Base for a dispenser's left-right axis, 200 a year. Datum: x from the cabinet's left wall, y back from midway between the rails, z from the top face.

- Two 15 mm profile rails, 324 long, at y ±35, centred on x 211.5; M4 every 60.
- NEMA 23 motor below x 452, y 0: pilot 38.1, holes 47.14 square.
- Belt idler at x 32, y 0: M5 axle, 6 mm adjustment, nut 16 wide underneath.
- Supports below at x 55 and 363: M5 threads at y −20 and 62.
- End stops: M5 at x 35 and 388, y 23 and 47.
- Splash tray against y −55.5: M4 at x 47, 157, 267, 377.
- Cable chain: M3 at x 195, y 73.5 and 88.5; leads rise at x 158, y 81.
- Sensor: M3 at x 94, y 63.

The front rail carries 105 N; the belt pulls 125 N. Room: x 9 to 490, y to 95.

One plate holds rails, motor and idler, so their alignment comes from the machine that cuts it. It is 6061, 10 mm thick, milled from both sides. Over the 308 mm between supports, 105 N bends the front rail and the strip under it about 0.06 mm, even beside the windows.

Each rail lies in a groove 1 mm deep and 1 mm wider than the rail. It is pushed against the front flank, which makes the two rails parallel without a gauge.

The motor's pilot sits in a 38.2 bore. At the other end the axle passes a slot 12 × 5.5, which gives 7 mm of adjustment. Below it, a groove 16.1 wide and 2 deep guides the nut and stops it turning.

Support screws are sunk 5.5 mm so that their heads stay below the top face. A rounded slot 38 × 14 lets the leads up. The tray's threads go into the front edge at mid-thickness.

The model, in FreeCAD:

```python
"""X bed."""

import FreeCAD as App
import Part
from FreeCAD import Vector

PITCH = {3: 0.5, 4: 0.7, 5: 0.8, 6: 1}
CLEAR = {3: 3.4, 4: 4.5, 5: 5.5, 6: 6.6}
COUNTERBORE = {3: 6, 4: 8, 5: 10}
LEAD_IN = 0.5
FRONT = Vector(0, -1, 0)
DOWN = Vector(0, 0, -1)
UP = Vector(0, 0, 1)


def grid(xs, ys):
    return [(x, y) for x in xs for y in ys]


def row(count, pitch, middle=0):
    return [middle + (i - (count - 1) / 2) * pitch for i in range(count)]


def square(pitch, x=0, y=0):
    return grid(row(2, pitch, x), row(2, pitch, y))


SENSOR_HOLE = 16
NEMA23 = (56.4, 56, 47.14, 5.1, 38.1, 1.6, 8, 21, 5, 14, 4)
RAIL15 = (15, 15, 60, 4.5, 7.5, 5.3, 28, 4.3, 34, 61.4, 26, 4, 5)
ARM_X = 319
X_RANGE = (-239, 24)
BED_T = 10
BED_X, BED_Y = (17, 484), (-55.5, 92)
RAIL_SPAN, RAIL_GROOVE, X_RAIL_L, X_RAIL_HOLES = 70, 1, 324, 6
X_RAIL_X = ARM_X + sum(X_RANGE) / 2
X_RAIL_SCREWS = grid(row(X_RAIL_HOLES, RAIL15[2], X_RAIL_X), row(2, RAIL_SPAN))
X_BUFFER_H = 8
X_STOP_T = 12
X_STOP_HOLES = 24
X_STOP_X = row(2, X_RAIL_L + 1 + 2 * X_BUFFER_H + X_STOP_T, X_RAIL_X)
X_STOP_SCREWS = grid(X_STOP_X, row(2, X_STOP_HOLES, RAIL_SPAN / 2))
UPRIGHT_X = (55, 363)
UPRIGHT_SCREWS = (-20, 62)
X_IDLER_X = 32
X_BELT_SPAN = 420
X_MOTOR_X = X_IDLER_X + X_BELT_SPAN
TENSIONER_W = 16
GUIDE_END = 49
GUIDE_DEPTH = 2
BED_WINDOWS, BED_WINDOW_L, BED_WINDOW_W = row(2, 140, 228), 120, 36
CABLE_SLOT_X, CABLE_SLOT_L, CABLE_SLOT_W = 158, 38, 14
X_SENSOR_X, X_SENSOR_Y = 78, 63
CHAIN_Y = 81
CHAIN_FIXED = 210
CHAIN_TONGUE = 15
CHAIN_HOLES = 15
TRAY_SCREWS = row(4, 110, 212)


def at_z(z, points):
    return [Vector(x, y, z) for x, y in points]


def span(size, middle=0):
    return middle - size / 2, middle + size / 2


def block(xs, ys, zs, radius):
    """A block with rounded upright edges."""
    height = zs[1] - zs[0]
    box = Part.makeBox(xs[1] - xs[0], ys[1] - ys[0], height, Vector(xs[0], ys[0], zs[0]))
    return box.makeFillet(radius, [e for e in box.Edges if e.BoundBox.ZLength > height / 2])


def slot(xs, ys, zs):
    """A block with full round ends."""
    radius = (ys[1] - ys[0]) / 2
    middle = sum(ys) / 2
    left, right = xs[0] + radius, xs[1] - radius
    a, b = Vector(left, ys[0], zs[0]), Vector(right, ys[0], zs[0])
    c, d = Vector(right, ys[1], zs[0]), Vector(left, ys[1], zs[0])
    outline = Part.Wire([
        Part.LineSegment(a, b).toShape(),
        Part.Arc(b, Vector(xs[1], middle, zs[0]), c).toShape(),
        Part.LineSegment(c, d).toShape(),
        Part.Arc(d, Vector(xs[0], middle, zs[0]), a).toShape(),
    ])
    return Part.Face(outline).extrude(Vector(0, 0, zs[1] - zs[0]))


def window(z, xs, ys, radius, depth):
    """Cutter for a rounded rectangle, depth to either side of z."""
    zs = (z - depth, z + depth)
    if 2 * radius < ys[1] - ys[0]:
        return block(xs, ys, zs, radius)
    return slot(xs, ys, zs)


def holes(points, way, d, depth=None):
    """Cutters that enter against way; without a depth they go through the bed."""
    return [Part.makeCylinder(d / 2, depth or 2 * BED_T, p, way * -1) for p in points]


def tapped(points, way, m, depth=None):
    """Threaded holes; a blind one is drilled two pitches deeper than its thread."""
    cutters = holes(points, way, m, depth)
    if depth:
        cutters += holes(points, way, m - PITCH[m], depth + 2 * PITCH[m])
    return cutters


def bores(points, way, d):
    """Seats with a lead-in."""
    lead_ins = [Part.makeCone(d / 2 + LEAD_IN, d / 2, LEAD_IN, p, way * -1) for p in points]
    return holes(points, way, d) + lead_ins


def counterbored(points, way, m, sink):
    return holes(points, way, CLEAR[m]) + holes(points, way, COUNTERBORE[m], sink)


CHAIN_FIXED_SCREWS = grid([CHAIN_FIXED - CHAIN_TONGUE], row(2, CHAIN_HOLES, CHAIN_Y))

bed = block(BED_X, BED_Y, (-BED_T, 0), 4)

windows = []
for y in row(2, RAIL_SPAN):  # each rail lies against the front flank of its groove
    windows.append(window(0, span(X_RAIL_L + 7, X_RAIL_X), (y - RAIL15[0] / 2, y + RAIL15[0] / 2 + 1), 3.5, RAIL_GROOVE))
for x in BED_WINDOWS:
    windows.append(window(0, span(BED_WINDOW_L, x), span(BED_WINDOW_W), 8, 2 * BED_T))
windows.append(window(0, span(CABLE_SLOT_L, CABLE_SLOT_X), span(CABLE_SLOT_W, CHAIN_Y), CABLE_SLOT_W / 2, 2 * BED_T))
windows.append(window(-BED_T, (0, GUIDE_END), span(TENSIONER_W + 0.1), 3.5, GUIDE_DEPTH))  # guides the tensioner
windows.append(window(0, span(12, X_IDLER_X), span(CLEAR[5]), CLEAR[5] / 2, 2 * BED_T))
bed = bed.cut(windows)

drilled = bores([Vector(X_MOTOR_X, 0, -BED_T)], DOWN, NEMA23[4] + 0.1)  # NEMA 23 pilot
drilled += tapped(at_z(0, square(NEMA23[2], X_MOTOR_X) + X_RAIL_SCREWS), UP, 4)
drilled += tapped(at_z(0, X_STOP_SCREWS), UP, 5)
drilled += tapped(at_z(0, CHAIN_FIXED_SCREWS + [(X_SENSOR_X + SENSOR_HOLE, X_SENSOR_Y)]), UP, 3)
drilled += counterbored(at_z(0, grid(UPRIGHT_X, UPRIGHT_SCREWS)), UP, 5, 5.5)
drilled += tapped([Vector(x, BED_Y[0], -BED_T / 2) for x in TRAY_SCREWS], FRONT, 4, 8)
bed = bed.cut(drilled)

result = bed.removeSplitter()
Part.show(result)
```
